A folding radio antenna stands on the lid of a shuttle, but the lid has to come off without carrying it. Please design its support inside.

The datum is the inner face of the housing's side plate, at the height of the antenna's seat. The antenna's axis is 43 mm in from that face. It has an M6 stud, 8 mm long, that points down. The lid's underside is 2.5 mm above the seat, and its hole there is 16 mm wide. The side plate offers two M4 threads, 16 mm below the seat and 18 mm to either side of the axis.

Folded over, the antenna reaches 85 mm further in from its axis; allow for a hand leaning on its tip with 50 N. There is no room to hold a nut from below.

Brackets for lid buttons use a like pair of threads in the opposite side plate and carry three buttons 35 mm apart, with 19 mm bodies. A shared outline would help the shop. We need 600 antenna supports a year.

An angle with one bend reaches from the side plate to the antenna. I use 3 mm DC01 sheet, laser-cut, bent and powder-coated.

The leg is 22 mm high, with two 4.5 mm holes for the M4 screws. The shelf is 64 mm deep, with an 8.75 mm hole, 43 mm from the side plate, for a pressed-in M6 clinch nut. The nut is captive, so the antenna screws in from above without a spanner below.

The bracket is 104 mm long. The antenna alone doesn't need that, but three 19 mm buttons at a 35 mm pitch take up about 89 mm, so one outline and one bend serve both kinds of bracket.

A push of 50 N at the antenna's tip acts about 125 mm from the leg: 6,250 N mm on 104 × 3² / 6 = 156 mm³, or 40 MPa on average along the bend, which DC01 bears.

The stress round the nut sets the sheet's thickness. There 50 × 85 = 4,250 N mm enters the shelf through the nut's 11 mm head: 4,250 / (2π × 5.5) = 123 N mm on each millimetre of its rim. In 2 mm sheet that would make 6 × 123 / 2² = 185 MPa, while DC01 may yield from 140 MPa, and the shelf could stay bent after such a push. In 3 mm sheet it makes 6 × 123 / 3² = 82 MPa. I ask the designer of the button brackets to make them of 3 mm sheet too, to keep the shared outline.

The part in CadQuery (millimetres):

```python
"""Antenna bracket."""

import cadquery as cq

SIDE_X = 355  # inside of the side panels
SWITCH_Y = 411
SWITCH_Z = 325
ANTENNA_X = 281
CLINCH_HOLE = 8.75
STANDOFF = 25
CLEAR = {2: 2.4, 3: 3.4, 4: 4.5, 5: 5.5, 6: 6.6, 8: 9}
CHEEK_T = 6
CHEEK_X = SIDE_X - STANDOFF
INSIDE_X = CHEEK_X - CHEEK_T
BRACKET_L, BRACKET_T, BRACKET_SCREWS = 102, 3, [(SWITCH_Y - 18, 309), (SWITCH_Y + 18, 309)]

bracket = (
    cq.Workplane("XZ")
    .polyline([(0, -22), (0, 0), (-64, 0), (-64, -BRACKET_T), (-BRACKET_T, -BRACKET_T), (-BRACKET_T, -22)])
    .close()
    .extrude(BRACKET_L / 2 + 1, both=True)
)
bracket = bracket.edges("|Y").edges(">X and >Z").fillet(2 * BRACKET_T)
bracket = bracket.edges("|Y").edges(cq.NearestToPointSelector((-BRACKET_T, 0, -BRACKET_T))).fillet(BRACKET_T)

screw_holes = (
    cq.Workplane("YZ")
    .pushPoints([(y - SWITCH_Y, z - SWITCH_Z) for y, z in BRACKET_SCREWS])
    .circle(CLEAR[4] / 2)
    .extrude(-BRACKET_T)
)
antenna_hole = (
    cq.Workplane("XY")
    .center(ANTENNA_X - INSIDE_X, 0)
    .circle(CLINCH_HOLE / 2)
    .extrude(-BRACKET_T)
)

result = bracket.cut(screw_holes).cut(antenna_hole)
```
